A drone of about 5 kg stands on four legs, 400 a year, each joining a beam under the body to a skid tube. Measure x outward from the aircraft's middle and z up from the ground. The beam offers a flat face with 4.5 mm holes at (76, 234) and (99, 224), and the tray above it starts at z = 250. The skid tube, 15.875 mm across, runs square to the leg at (185, 27) and must be gripped so that it can neither turn nor slide. Foam 54 mm across surrounds the tube, with a slot 7.9 mm wide for the leg. A camera swings within 115 mm of the point (0, 110). A hard landing pushes the foot up with 64 N.

The leg must arch round the camera, weigh little and give without staying bent. I rout it from 6.35 mm G10 glass-epoxy, which fits the foam's slot and needs no tool for its curve.

- The outer edge has a radius of 200 mm, the inner one 250 mm. The leg widens from 25 mm at the foot to about 37 mm at the knee.
- Three windows leave chords and rungs 5 mm wide. Over the longest window, about 60 mm, the landing load bends each chord with some 22 N × 30 mm, or 25 MPa.
- The foot is slit upward from the tube's hole, to 66 mm above the tube's centre, and an M3 screw pinches it. The screw sits at z = 62, clear above the foam.
- The 3.2 mm cross hole leaves only 1.6 mm of laminate on each side. Glass-epoxy takes that; a brittle paper laminate would be likely to split.

The part in build123d (millimetres):

```python
"""Leg. Lies flat: x runs out from the hub's axis, y up from the ground."""

import math
from build123d import *

M4_CLEAR = 4.5
TUBE_D = 15.875
SKID_X = 185
FOAM_D = 54
SKID_Z = FOAM_D / 2
LEG_T = 6.35
LEG_FOOT_W, LEG_ANKLE_Z, LEG_TOP_Z = 25, 68, 246
LEG_OUTER_R, LEG_INNER_R = 200, 250
LEG_ROOT_X, LEG_ROOT_Z = 62, 226
LEG_CHORD, LEG_RUNG = 5, 5
LEG_RUNG_ANGLES = (13, 24, 43, 53)  # about the centre of the outer edge
LEG_SLIT, LEG_SLIT_L, LEG_PINCH_Z, LEG_PINCH_HOLE = 3.5, 66, 62, 3.2  # the slit foot pinches the skid tube
LEG_BOLTS = [(76, 234), (99, 224)]
LEG_CORNER = 2.5


def polar(radius, angle):
    return radius * math.cos(math.radians(angle)), radius * math.sin(math.radians(angle))


LEG_CENTRE = (SKID_X + LEG_FOOT_W / 2 - LEG_OUTER_R, LEG_ANKLE_Z)

inner, outer = SKID_X - LEG_FOOT_W / 2, SKID_X + LEG_FOOT_W / 2
shoulder = (LEG_CENTRE[0] + math.sqrt(LEG_OUTER_R ** 2 - (LEG_TOP_Z - LEG_ANKLE_Z) ** 2), LEG_TOP_Z)
with BuildSketch() as outline:
    with BuildLine():
        Line((outer, SKID_Z), (outer, LEG_ANKLE_Z))
        RadiusArc((outer, LEG_ANKLE_Z), shoulder, -LEG_OUTER_R)
        Polyline(shoulder, (LEG_ROOT_X, LEG_TOP_Z), (LEG_ROOT_X, LEG_ROOT_Z))
        RadiusArc((LEG_ROOT_X, LEG_ROOT_Z), (inner, LEG_ANKLE_Z), LEG_INNER_R)
        Line((inner, LEG_ANKLE_Z), (inner, SKID_Z))
        ThreePointArc((inner, SKID_Z), (SKID_X, SKID_Z - LEG_FOOT_W / 2), (outer, SKID_Z))
    make_face()
with BuildSketch() as windows:
    add(outline.sketch)
    offset(amount=-LEG_CHORD)
    Polygon(LEG_CENTRE, *[Vector(polar(2 * LEG_OUTER_R, angle)) + LEG_CENTRE for angle in (LEG_RUNG_ANGLES[0], LEG_RUNG_ANGLES[-1])], align=None, mode=Mode.INTERSECT)
    with Locations([Location(LEG_CENTRE, angle) for angle in LEG_RUNG_ANGLES[1:-1]]):
        Rectangle(3 * LEG_OUTER_R, LEG_RUNG, mode=Mode.SUBTRACT)
    fillet(windows.vertices(), LEG_CORNER)
with BuildPart() as leg:
    with BuildSketch() as plate:
        add(outline.sketch)
        fillet([v for v in plate.vertices() if v.Y > LEG_ROOT_Z - 1], 2 * LEG_CORNER)
        add(windows.sketch, mode=Mode.SUBTRACT)
        with Locations((SKID_X, SKID_Z)):
            Circle(TUBE_D / 2, mode=Mode.SUBTRACT)
            with Locations((0, LEG_SLIT_L / 2)):
                SlotOverall(LEG_SLIT_L, LEG_SLIT, rotation=90, mode=Mode.SUBTRACT)
        with Locations(LEG_BOLTS):
            Circle(M4_CLEAR / 2, mode=Mode.SUBTRACT)
    extrude(amount=LEG_T / 2, both=True)
    with Locations((SKID_X, LEG_PINCH_Z)):
        Cylinder(LEG_PINCH_HOLE / 2, 2 * LEG_FOOT_W, rotation=(0, 90, 0), mode=Mode.SUBTRACT)

result = leg.part
```
